Design the insulation for one end of a servo motor's stator stack, where the coils turn round the teeth. The same part serves both ends. Heights are from the stack's face, radii from the motor's axis.
- Teeth: 12, each 5.6 mm wide, radius 22 to 34.5 mm, the first on +Y.
- Holes in the stack: six of 2 mm at radius 36 mm, behind every second tooth, starting 30° from +Y.
- Slot liners: 0.25 mm thick, against the teeth's sides and the slots' floors, with lips behind the teeth's tips, 23.5 to 23.75 mm out along each tooth and up to 5.2 mm from its centre line. They are pushed in after this part and stand 2 mm out of the stack.
- Coils: needle-wound, ends up to 6.5 mm high.
- Slot wedges: pass between the teeth to the same height, 23.75 to 24.55 mm out along each tooth, and come within 3.4 mm of its centre line. The turns must stay outside them.
- Connection board: rests 9 mm above the stack.
- Housing: 76 mm bore.
- Winding at 130 °C, potted later.
- 8,000 a year.

One ring for all twelve teeth means one piece to handle per end and not twelve. It is moulded in flame-retardant glass-filled nylon, with the mould parting on the face that lies on the stack.

Each tooth gets a saddle 2.5 mm high with edges rounded to 1 mm, so the wire doesn't kink over the iron's corner. An inner cheek 7 mm high keeps the 6.5 mm coil end out of the rotor's bore. Outer cheeks 9 mm high hold the turns on the other side and carry the board. A narrow pad on the inner cheek starts the coil at 24.65 mm, just outside the wedges.

Six pegs of 2.08 mm press into the 2 mm holes and hold the ring against the needle's pull. The ring is 74.6 mm across, 0.7 mm clear of the housing all round. The gate sits on a flat 0.6 mm inside the rim, so its stub can't touch the bore.

CAD program (FreeCAD, mm):

```python
"""Tooth insulator. One ring for all the teeth of a stack's end, the first of them on +Y; its pegs are pressed into the sheets."""

import math
import FreeCAD as App
import Part
from FreeCAD import Vector

LEAD_IN = 0.5
TEETH = 12
TOOTH_W = 5.6
TIP_R = 23.5
YOKE_R = 34.5
TOOTH_PITCH = 360 / TEETH
FIRST_TOOTH = TOOTH_PITCH / 2  # the stack's turn in the motor; here the first tooth lies on +Y, and only the count of PEG_HOLES is used
PEG_R, PEG_HOLE_D, PEG_L, PEG_PRESS = 36, 2, 2.5, 0.08
LINER_T = 0.25
WEDGE_T = 0.8
WEDGE_PLAY = 0.1
INSULATOR_D, INSULATOR_H, SADDLE_H, SADDLE_R, GATE_SINK = 74.6, 9, 2.5, 1, 0.6  # the gate lies on a flat, so that its vestige stays inside the ring's circle
INNER_CHEEK, INNER_CHEEK_H, OUTER_CHEEK = (9.2, 1.1), 7, (15, 1.8)

ORIGIN, Z_AXIS = Vector(0, 0, 0), Vector(0, 0, 1)


def polar(r, degrees):
    return r * math.cos(math.radians(degrees)), r * math.sin(math.radians(degrees))


def polygon_face(points):
    return Part.Face(Part.makePolygon(points + points[:1]))


def turned(*outline):
    """A solid of revolution about Z, from its outline as (diameter, z)."""
    return polygon_face([Vector(d / 2, 0, z) for d, z in outline]).revolve(ORIGIN, Z_AXIS, 360)


def tapered_block(width, length, height, taper, y, z=0):
    """A block centred on the Y axis that starts at y and z; its four sides lean inwards by taper degrees."""
    draft = height * math.tan(math.radians(taper))
    w, l = width / 2, length / 2
    block = Part.makeWedge(-w, 0, -l, -l + draft, -w + draft, w, height, l, l - draft, w - draft)
    block.rotate(ORIGIN, Vector(1, 0, 0), 90)
    block.translate(Vector(0, y + l, z))
    return block


TOOTH_TURNS = [FIRST_TOOTH + k * TOOTH_PITCH for k in range(TEETH)]
PEG_HOLES = [polar(PEG_R, 90 + turn) for turn in TOOTH_TURNS[1::2]]
COIL_RADII = (TIP_R + LINER_T + WEDGE_T + WEDGE_PLAY, YOKE_R - LINER_T)


def inner_cheek():
    """The inner cheek with its pad; the drafted walls meet in a cone at each inside corner."""
    width, thickness = INNER_CHEEK
    pad_l = COIL_RADII[0] - TIP_R
    x, y, h = (TOOTH_W - 2 * SADDLE_R - 0.4) / 2, TIP_R, INNER_CHEEK_H
    draft = h * math.tan(math.radians(0.7))
    far_x, far_y = x + width, y + 2 * pad_l

    beside_pad = polygon_face([
        Vector(x, y, 0), Vector(far_x, y, 0), Vector(far_x, y, h), Vector(x - draft, y, h),
    ]).extrude(Vector(0, far_y - y, 0))
    behind_cheek = polygon_face([
        Vector(x, y, 0), Vector(x, far_y, 0), Vector(x, far_y, h), Vector(x, y - draft, h),
    ]).extrude(Vector(far_x - x, 0, 0))

    cheek = tapered_block(width, thickness + pad_l, h, 0.7, TIP_R - thickness)
    for tool in (beside_pad, behind_cheek):
        cheek = cheek.cut(tool)
        cheek = cheek.cut(tool.mirror(ORIGIN, Vector(1, 0, 0)))

    # the cones start above their apex, inside the saddle
    z = SADDLE_H / 2
    for corner_x, turn in ((x, 180), (-x, 270)):
        base = Vector(corner_x, y, z)
        corner = Part.makeCone(draft * z / h, draft, h - z, base, Z_AXIS, 90)
        corner.rotate(base, Z_AXIS, turn)
        cheek = cheek.cut(corner)
    return cheek


def tooth_saddle():
    """The insulator's share for the tooth that lies on +Y. The pad on the inner cheek keeps the turns out of the wedge's way."""
    saddle = tapered_block(TOOTH_W, YOKE_R - TIP_R + 1.5, SADDLE_H, 0.5, TIP_R - 0.5)
    long_top_edges = [
        e for e in saddle.Edges
        if abs(e.CenterOfMass.z - SADDLE_H) < 1e-4 and abs(e.CenterOfMass.x) > TOOTH_W / 4
    ]
    saddle = saddle.makeFillet(SADDLE_R, long_top_edges)
    return saddle.fuse(inner_cheek()).removeSplitter()


saddle, peg_d = tooth_saddle(), PEG_HOLE_D + PEG_PRESS
peg = turned((0, 0), (peg_d, 0), (peg_d, LEAD_IN - PEG_L), (peg_d - LEAD_IN, -PEG_L), (0, -PEG_L))

# ring with the gate's flat on +Y
ring_r = INSULATOR_D / 2
flat_y = ring_r - GATE_SINK
flat_x = math.sqrt(ring_r**2 - flat_y**2)
left, right = Vector(-flat_x, flat_y, 0), Vector(flat_x, flat_y, 0)
outline = Part.Wire([
    Part.Arc(left, Vector(0, -ring_r, 0), right).toShape(),
    Part.LineSegment(right, left).toShape(),
])
corner_r = YOKE_R / math.cos(math.radians(TOOTH_PITCH / 2))
bore = polygon_face([Vector(*polar(corner_r, turn), 0) for turn in TOOTH_TURNS])
ring = Part.Face(outline).extrude(Vector(0, 0, SADDLE_H)).cut(bore.extrude(Vector(0, 0, SADDLE_H)))

outer_cheek = tapered_block(*OUTER_CHEEK, INSULATOR_H - SADDLE_H, 0.7, YOKE_R, SADDLE_H)

parts = []
for k in range(TEETH):
    parts.append(saddle.rotated(ORIGIN, Z_AXIS, k * TOOTH_PITCH))
    parts.append(outer_cheek.rotated(ORIGIN, Z_AXIS, k * TOOTH_PITCH))
for k in range(len(PEG_HOLES)):
    x, y = polar(PEG_R, 90 + TOOTH_PITCH + k * 360 / len(PEG_HOLES))
    parts.append(peg.translated(Vector(x, y, 0)))

result = ring.multiFuse(parts).removeSplitter()
Part.show(result)
```
